- Takes engine torque into a tandem piston pump, turns the front cylinder block and passes the rest to a second shaft.
- Stations in mm from the middle of the coupling between the shafts; the second shaft ends 0.5 beyond it.
- Coupling: JIS D2001 35 x 26 x 1.25, reaching to 33.
- Needles, 35 mm, run directly on the shaft, 36 to 58.
- Cylinder block, 142 to 170, and spherical bush, 172 to 181.5: JIS 45 x 16 x 2.5. Both slide on from the coupling end.
- Roller bearing, 40 mm bore, 233 to 256, with a circlip outside it.
- Seal lip, 40 mm, at 265.
- Engine: JIS 38 x 17 x 2, from 290 to 348. Bearing and seal pass over it.
- Loads: 720 N m in, 617 N m passed on; 20 kN sideways at 164.
- 1,950 rpm, in oil. 1,200 a year.

Needles and a seal lip run straight on this shaft, and three splines work in it, so it needs a hard skin over a tough core. I turn it from 20MnCr5, hob the splines, case-harden it and grind the seats.

Diameters step so that everything slides on. The coupling spline is 34.75 mm, under the 35 mm journal. The input spline is 37.6 mm, under the 40 mm seat. Beside each spline the shaft drops below root size, so the hob runs out.

The input neck is 33 mm: 16 × 720 N m / (π × 33³) = 102 MPa. The side force acts between bearings 197 mm apart and bends the shaft with about 950 N m, or 164 MPa at the 39 mm spline root.

Stiffness is the weak point: an estimated slope of 5 to 7 minutes of arc at the roller bearing with one pump alone at full pressure, to be tested.

The part in build123d (millimetres):

```python
"""Drive shaft."""

from math import acos, cos, degrees, pi, radians, sin, tan
from build123d import *

Z = Vector(0, 0, 1)
UP = (Align.CENTER, Align.CENTER, Align.MIN)
BACKLASH = 0.1
LIGHT_PRESS = 0.012
BLOCK_Y = 65
INPUT_SPLINE, BLOCK_SPLINE, COUPLING_SPLINE = (2, 17, 290, 348), (2.5, 16, 85, 185), (1.25, 26, 0.5, 22)
FLANK, SHIFT = radians(20), 0.8
NEEDLE_D = 35
NEEDLE_Y = 36
JOURNAL_R = (NEEDLE_D - 0.016) / 2  # g6 keeps the needles free when delivery pressure bears on their seat
ROLLER_D = 40
ROLLER_L = 23
ROLLER_Y = 233
CLIP_Y, CLIP_GROOVE, CLIP_SLOT = ROLLER_Y + ROLLER_L, 37.5, 1.85  # DIN 471
SEAT_R = (ROLLER_D + LIGHT_PRESS) / 2
SEAT_END_Y = 272


def polar(r, angle):
    return r * cos(radians(angle)), r * sin(radians(angle))


def outline(points):
    """A face through points; a third number is the radius of the arc to that point, clockwise if positive."""
    with BuildSketch(mode=Mode.PRIVATE) as sketch:
        with BuildLine():
            for a, b in zip(points, [*points[1:], points[0]]):
                RadiusArc(a[:2], b[:2], b[2]) if len(b) == 3 else Line(a[:2], b)
        make_face()
    face = sketch.face()
    return face if face.normal_at().Z > 0 else -face


def turned(points):
    revolve(Plane.XZ * outline(points), Axis.Z)


def tube(bore, outside, length):
    with BuildPart() as part:
        Cylinder(outside / 2, length, align=UP)
        Hole(bore / 2)
    return part.part


def pitch_r(spline):
    return spline[0] * spline[1] / 2


def tip_r(spline):
    return pitch_r(spline) + 0.9 * spline[0]


def root_r(spline):
    return pitch_r(spline) - 0.2 * spline[0]


def teeth(spline, hub=False):
    """The section of an involute spline, or the hole that slides on it."""
    m, count = spline[:2]
    base = pitch_r(spline) * cos(FLANK)
    thickness = pi / 2 + 2 * SHIFT * tan(FLANK) + (1 if hub else -1) * BACKLASH / m
    low, high = (pitch_r(spline), tip_r(spline) + m / 4) if hub else (root_r(spline), tip_r(spline))

    def half(r):
        roll = acos(min(base / r, 1))
        return degrees(thickness / count + tan(FLANK) - FLANK - tan(roll) + roll)

    edges, flank, step = [], (low, (low + high) / 2, high), 360 / count
    for a in ((k + 0.5) * step for k in range(count)):
        for arc in ([(r, a - half(r)) for r in flank], [(high, a + i * half(high)) for i in (-1, 0, 1)],
                    [(r, a + half(r)) for r in flank[::-1]], [(low, a + half(low)), (low, a + step / 2), (low, a + step - half(low))]):
            edges.append(Edge.make_three_point_arc(*[polar(*p) for p in arc]))
    return Face(Wire(edges))


def groove(r, start, end):
    with Locations((0, 0, start)):
        add(tube(2 * r, 2 * r + 20, end - start), mode=Mode.SUBTRACT)


def neck_r(spline):
    return root_r(spline) - 0.1


def spline_blank(spline, stock=0):
    (start, end), low, high = spline[2:], neck_r(spline), tip_r(spline) + stock
    return [(low, start), (high, start + high - low), (high, end - high + low), (low, end)]


SHAFT = [*spline_blank(COUPLING_SPLINE), (neck_r(COUPLING_SPLINE), NEEDLE_Y - 4), (JOURNAL_R, NEEDLE_Y - 1), (JOURNAL_R, BLOCK_Y - 3),
         (neck_r(BLOCK_SPLINE), BLOCK_Y + 4), *spline_blank(BLOCK_SPLINE), (neck_r(BLOCK_SPLINE), 208),
         (24, ROLLER_Y - 13), (24, ROLLER_Y), (SEAT_R, ROLLER_Y), (SEAT_R, SEAT_END_Y - 2), (SEAT_R - 1, SEAT_END_Y)]
DRIVE_SHAFT = [*SHAFT, (neck_r(INPUT_SPLINE), SEAT_END_Y + 5), *spline_blank(INPUT_SPLINE)]
SHAFT_GROOVE = (CLIP_GROOVE / 2, CLIP_Y, CLIP_Y + CLIP_SLOT)


def splined_shaft(profile, splines):
    turned([(0, profile[0][1]), *profile, (0, profile[-1][1])])
    groove(*SHAFT_GROOVE)
    for spline in splines:
        gaps = Face(Wire.make_circle(tip_r(spline) + 1), [teeth(spline).outer_wire()])
        extrude(Pos(0, 0, spline[2]) * gaps, amount=spline[3] - spline[2], dir=Z, mode=Mode.SUBTRACT)


with BuildPart() as shaft:
    splined_shaft(DRIVE_SHAFT, [COUPLING_SPLINE, BLOCK_SPLINE, INPUT_SPLINE])

result = shaft.part
```
